- End cap for a robot boat's sealed drive tube. It also carries a gearmotor and a wheel's axle.
- Datum: motor axis and the tube's end face. Up, ahead and outward are positive. In mm.
- Tube: bore 34, smooth for 12; a pin, 4 diameter and 3 long, stands out 25 below the axis.
- Motor, inside: 25 diameter, with its face on the datum face, a 7 x 2.5 boss, a 4 shaft, and two M3 threads 17 apart, level.
- Wheel: geared to the motor's shaft, on a 6 mm shoulder screw with M5 thread, 31 below and 11.3 ahead. The tyre's middle is 27.8 outward.
- Hull strip: underside 19.5 above; screws 19 ahead and behind, 4 outward.
- Stock seals: O-ring 29 x 3, lip seal 4 x 8 x 2, and self-sealing countersunk M3 x 12 screws for the motor, with an O-ring under the head.
- Load: 15 N up at the tyre: half the 2.1 kg robot, 10.3 N, and a margin for bumps.
- The axle is under water, the shaft just above it.
- One a year.

Cap, motor mount and axle bracket in one piece keep the gear centres exact: the root of 31² + 11.3² is 33 mm. It is sintered PA12. That is porous, so the seal's faces are milled and the rest painted.

A spigot of 33.8 mm enters the tube by 10 mm. Its O-ring groove is 29.2 mm across, which leaves 2.4 mm for the 3 mm cord, a squeeze of 20%. The pin's hole lies outside the bore, so it can't leak inwards. The motor's screw holes lie inside it, so plain screws won't do there: each needs the O-ring under its head.

The plate is 8 mm thick. That gives room for the lip seal's seat and countersunk motor screws outside, and inside for a pocket that stops the M5 nut turning. Its straight upper edge meets the hull strip and has two 2.3 mm pilots for screws.

Two recesses, 5 mm deep, lighten it. Beside the lower one the wheel's load gives 15 x 26.3 = 395 N mm. Even if the whole 35 mm width were only 3 mm thick, that is 8 MPa.

The model, in CadQuery:

```python
"""Right cheek: x points ahead, y up and z outward. It is drawn as the left one, with x aft, and then mirrored."""

import math
import cadquery as cq

M3_CLEAR = 3.4
PILOT = 2.3
CSK_D = 6.8  # countersink for ISO 10642 M3
KEEL_Z = 10
KEEL_T = 40
LIP_T = 0.5
MID_T = 20
TOP_T = 25
LIP_Z = KEEL_Z + KEEL_T
MID_Z = LIP_Z + LIP_T
TOP_Z = MID_Z + MID_T
STRIP_Z = TOP_Z + TOP_T
POD_Z = 76
POD_BORE = 34
SPIGOT_D = POD_BORE - 0.2
PIN_D = 4
PIN_DROP = 25
PIN_L = 3
MODULE = 1.5
PINION_TEETH = 18
WHEEL_TEETH = 26
CHEEK_T = 8
SPIGOT_DEPTH = 10
CHEEK_SCREW_Y = 19
GEARMOTOR_D = 25
GEARMOTOR_PITCH = 17
SHAFT_D = 4
SEAL_D = 8
SEAL_T = 2
RING_GROOVE_D = 29.2
RING_GROOVE_W = 4
RING_DEPTH = 6
WHEEL_D = 90
NUT_POCKET = 4.5
CENTRES = MODULE * (PINION_TEETH + WHEEL_TEETH) / 2
AXLE_DROP = POD_Z - WHEEL_D / 2
AXLE_AHEAD = math.sqrt(CENTRES**2 - AXLE_DROP**2)


def make_cheek():
    """Closes one end of the pod, and carries both the gearmotor and the wheel's axle."""
    top, axle, reach = STRIP_Z - POD_Z, (-AXLE_AHEAD, -AXLE_DROP), CHEEK_SCREW_Y + 5
    spigot = (
        cq.Workplane("XY")
        .circle(SPIGOT_D / 2)
        .extrude(-SPIGOT_DEPTH)
        .edges("<Z")
        .chamfer(0.8)
    )
    groove = (
        cq.Workplane("XY", origin=(0, 0, -RING_DEPTH - RING_GROOVE_W / 2))
        .circle(POD_BORE / 2)
        .circle(RING_GROOVE_D / 2)
        .extrude(RING_GROOVE_W)
    )
    bore = cq.Workplane("XY").circle((GEARMOTOR_D + 0.6) / 2).extrude(-SPIGOT_DEPTH)
    spigot = spigot.cut(groove).cut(bore)

    plan = [(reach, top), (-reach, top), (-reach, -AXLE_DROP - 9), (-8, -AXLE_DROP - 9), (16, -15), (reach, 4)]
    cheek = (
        cq.Workplane("XY")
        .polyline(plan)
        .close()
        .extrude(CHEEK_T)
        .edges("|Z and (not >Y)")
        .fillet(8)
        .union(spigot)
    )
    for x, y, width, height, radius in ((-4, -14.5, 32, 13, 5), (0, 12, 28, 9, 4)):
        pocket = (
            cq.Workplane("XY", origin=(x, y, 3))
            .rect(width, height)
            .extrude(CHEEK_T - 3)
            .edges("|Z")
            .fillet(radius)
        )
        cheek = cheek.cut(pocket)

    cheek = cheek.cut(cq.Workplane("XY").circle(7.3 / 2).extrude(3))
    cheek = (
        cheek.faces(">Z")
        .workplane(origin=(0, 0, CHEEK_T))
        .cboreHole(SHAFT_D + 0.8, SEAL_D + 0.2, SEAL_T)  # a 4 x 8 x 2 lip seal is bedded here in epoxy
        .faces(">Z")
        .workplane(origin=(0, 0, CHEEK_T))
        .pushPoints([(-GEARMOTOR_PITCH / 2, 0), (GEARMOTOR_PITCH / 2, 0)])
        .cskHole(M3_CLEAR, CSK_D, 90, depth=CHEEK_T)
    )

    pin = cq.Workplane("XY").center(0, -PIN_DROP).circle((PIN_D + 0.5) / 2).extrude(PIN_L + 1)
    axle_hole = cq.Workplane("XY").center(*axle).circle(5.2 / 2).extrude(CHEEK_T)
    nut = cq.Workplane("XY").center(*axle).polygon(6, 2 * 4.15 / math.cos(math.pi / 6)).extrude(NUT_POCKET)
    screws = (
        cq.Workplane("XZ", origin=(0, top, CHEEK_T / 2))
        .pushPoints([(-CHEEK_SCREW_Y, 0), (CHEEK_SCREW_Y, 0)])
        .circle(PILOT / 2)
        .extrude(9)
    )
    cheek = cheek.cut(pin).cut(axle_hole).cut(nut).cut(screws)
    return cheek.mirror("YZ")


result = make_cheek()
```
